- Carries a driver's joystick on top of an upright post beside the seat of a work vehicle.
- Post: square steel tube, 80 outside, 72 inside, open at the top. Its axis is the datum.
- Joystick: base 66 square and 6 thick. Its body, 40 in diameter, hangs 60 below the base on the same axis, and its lead runs down inside the post.
- Joystick fixings: four M5 x 12 screws from above, on a 46 mm square. There is no access from below.
- Load: a driver steadying himself, 200 N sideways, 180 above the joystick's base.
- Outdoors, with wet gloves and vibration. 24 a year.

The screws can't be reached from below, so the plate itself must hold the threads. I laser-cut it from 5 mm S355 and tap four M5 holes on the 46 mm square. The M5 x 12 screws leave 6 mm under the joystick's base, so they use the full 5 mm of thread. The driver's 200 N at 180 mm makes 36 N m. Shared by two screws 46 mm apart that is about 390 N each, which M5 in steel carries easily.

The central hole is 42 mm, 1 mm clear all round the joystick's body. It leaves 9 mm of metal to each tapped hole. The screws come out inside the tube, 13 mm from its wall.

The outside is 100 mm square, so a 10 mm ledge runs round the post for a fillet weld. Corners of 12 mm radius spare the driver's knees and sleeves.

The model, in CadQuery:

```python
"""Stick plate."""

import cadquery as cq

STAND = 80
STICK_SCREWS = 46

result = (
    cq.Workplane("XY")
    .rect(STAND + 20, STAND + 20)
    .extrude(5)
    .edges("|Z")
    .fillet(12)
    .faces(">Z")
    .workplane(origin=(0, 0, 5))
    .hole(42)
    .faces(">Z")
    .workplane(origin=(0, 0, 5))
    .rect(STICK_SCREWS, STICK_SCREWS, forConstruction=True)
    .vertices()
    .hole(5)
)
```
